- A black plug on top of a robot's head. It closes a hole there and holds the microphone board underneath.
- Datum: the outside of the head's flat top, z = 0, on the hole's axis.
- The shell is 3 mm thick, with a 20 mm hole.
- Microphone board: top face at z = -10, with a 3.2 mm hole in its middle. A spacer ring on it, 21 mm bore, bears against the shell's inside.
- A soft seal round the sound holes stands between board and shell. It is squeezed by 0.8 mm and pushes the board down.
- One 2.9 mm tapping screw comes from below, through the board. No fastener may show outside.
- Sound holes lie on a 70 mm circle round the axis and must stay open.
- A hand may lean on it with 100 N.
- Yearly need: 1,000.

One screw has to hold plug and board together, so the plug is a cap with a hollow post, moulded in black ABS.

The cap is 26 mm across and stands 1.5 mm high. It overlaps the hole by 3 mm all round, which hides the edge and passes a leaning hand to the shell: 100 N on about 217 mm² is 0.5 MPa. It ends well inside the sound holes.

A thin-walled barrel, 19.8 mm across, centres the plug in the hole. It reaches 4 mm down, 1 mm past the shell, and so enters the board's spacer ring as well.

The middle post is 6 mm across and runs down to the board at -10. That is just the height of shell and spacer ring together. If the post comes out 0.1 or 0.2 mm long, the squeezed seal takes up the play and keeps the cap on the shell. Its 2.3 mm pilot takes the screw from below. The post is cored up to the cap, which spares the visible top a solid lump. But at its root the post's wall is 1.9 mm, as thick as the cap there, and about 60% of that (1.1 mm) is the usual limit against sink marks. The barrel's wall, 1.5 mm at its root, is over that limit too. Two faint rings can show on top, so the mould needs a fine texture over the whole top to hide them. Barrel and post taper downward to leave the mould.

The part in CadQuery (millimetres):

```python
"""Crown insert."""

import cadquery as cq

WALL = 3  # of the large shells
PILOT = {2.9: 2.3, 3.5: 2.8, 4.2: 3.4}  # holes for tapping screws
CROWN_D = 26
CROWN_HOLE = 20
MIC_GAP = 7

MIC_DROP = WALL + MIC_GAP  # from the crown down to the microphone board

r, barrel = CROWN_D / 2, CROWN_HOLE / 2 - 0.1
result = (
    cq.Workplane("XZ")
    .polyline([(0, 1.5), (r - 1.5, 1.5), (r - 0.02, 1.1), (r, 0), (barrel, 0), (barrel - 0.1, -4), (barrel - 1.4, -4), (barrel - 1.5, -0.4), (3, -0.4),
               (2.8, -MIC_DROP), (PILOT[2.9] / 2 + 0.05, -MIC_DROP), (PILOT[2.9] / 2 - 0.05, -0.4), (0, -0.4)])
    .close()
    .revolve(360, (0, 0), (0, 1))
)
```
